Two of these parts work side by side in the racking drive of a circuit breaker, and join a nut on the racking screw to a pair of levers that turn a cross shaft. Each connects an 8 mm pin on the nut with an 8 mm pin on the levers, 99.4 mm away, and has 4.4 mm of room along the pins; the surface of the 20 mm cross shaft comes within 8.9 mm of the straight line between the pins. Racking out pushes on each part with up to 1.5 kN, a short circuit pulls on it with an estimated 4.2 kN, and 8,000 a year are needed for use inside a dry switchboard.

The link only pulls and pushes between two pins, so a flat strip with round ends is enough. At 8,000 a year it is pierced and blanked from 4 mm mild steel, then zinc plated.

The pull of a short circuit sets the width. Beside a hole, 16 - 8.1 = 7.9 mm of width remains, and 4,200 / (7.9 x 4) = 133 MPa, against a yield of 235. Its edge, 8 mm from the line between the pins, also passes the cross shaft with 0.9 mm to spare.

Pushing is less critical. A strip of 16 x 4 mm, pinned 99.4 mm apart, has a slenderness of 99.4 / (4 / √12) = 86, too stocky for Euler's formula. By Johnson's it buckles at about 16 x 4 x 235 x (1 - 235 x 86² / (4π² x 210,000)) = 12 kN, eight times the racking load.

The holes are 8.1 mm, so that the link turns freely on both pins. Its thickness leaves 0.4 mm of side play.

CAD program (build123d, mm):

```python
"""Racking link."""

from math import acos, atan2, cos, degrees, dist, radians, sin
from build123d import *

RACK_Z = 37
CROSS_SHAFT = (185, 52)
END_R = 48
RACK_TRAVEL = 55
RACK_PITCH = 1.75
END_REST = 28  # degrees from dead centre, when connected, of the levers on the cross shaft's ends that move the breaker
POSITION_TURNS = (0, 14, 18)  # of the crank: connected, test (39 out), disconnected
TRUNNION = (70, RACK_Z)


def polar(centre, radius, angle):
    return centre[0] + radius * cos(radians(angle)), centre[1] + radius * sin(radians(angle))


def heading(a, b):
    return degrees(atan2(b[1] - a[1], b[0] - a[0]))


BLOCK_TRAVEL = POSITION_TURNS[-1] * RACK_PITCH
RACK_SWING = degrees(acos(cos(radians(END_REST)) - RACK_TRAVEL / END_R)) - END_REST
CENTRE_R = BLOCK_TRAVEL / 2 / sin(radians(RACK_SWING / 2))
CENTRE_PIN = polar(CROSS_SHAFT, CENTRE_R, 270 - RACK_SWING / 2)
CUT = Mode.SUBTRACT
ORIGIN = (0, 0)


def wrap(*circles):
    """The outline round circles (centre, radius), taken anticlockwise."""
    pairs = list(zip(circles, circles[1:] + circles[:1]))
    normals = [heading(a, b) - degrees(acos((ra - rb) / dist(a, b))) for (a, ra), (b, rb) in pairs]
    with BuildSketch(mode=Mode.PRIVATE) as sketch:
        with BuildLine():
            for ((a, ra), (b, rb)), normal, following in zip(pairs, normals, normals[1:] + normals[:1]):
                Line(polar(a, ra, normal), polar(b, rb, normal))
                ThreePointArc(polar(b, rb, normal), polar(b, rb, normal + (following - normal) % 360 / 2), polar(b, rb, following))
        make_face()
    return sketch.sketch


def slot(a, b, width):
    return wrap((a, width / 2), (b, width / 2))


def discs(diameter, *centres):
    with BuildSketch(mode=Mode.PRIVATE) as sketch:
        with Locations(*centres or [ORIGIN]):
            Circle(diameter / 2)
    return sketch.sketch


def prism(plane, sketches, start, end, mode, draft, rounded):
    base = plane.offset(start)
    way = plane.z_dir * (1 if end > start else -1)
    faces = [base * face for sketch in (sketches if isinstance(sketches, list) else [sketches]) for face in sketch.faces()]
    if not draft and not rounded:
        return extrude(faces, abs(end - start), way, mode=mode)
    blocks = [extrude(face, abs(end - start), way, mode=Mode.PRIVATE).solid() for face in faces]
    if draft:
        blocks = [block.draft([wall for wall in block.faces() if abs(wall.normal_at().dot(way)) < 0.5], Plane(base.origin, z_dir=way), draft)
                  for block in blocks]
    if rounded:
        blocks = [block.fillet(rounded, block.faces().sort_by(Axis(base.origin, way))[-1].edges()) for block in blocks]
    return add(blocks, mode=mode)


def along_x(sketch, start, end, mode=Mode.ADD, draft=0, rounded=0):
    """Extrudes a (y, z) sketch; with draft it narrows toward the end, with a negative one it widens. The end's edges may be rounded."""
    prism(Plane.YZ, sketch, start, end, mode, draft, rounded)


def make_flat(thickness, shape, *holes):
    """A flat piece that stands across x, from x = 0."""
    with BuildPart() as plate:
        along_x(shape, 0, thickness)
        along_x(list(holes), 0, thickness, CUT)
    return plate.part


result = make_flat(4, slot(TRUNNION, CENTRE_PIN, 16), discs(8.1, TRUNNION, CENTRE_PIN))
```
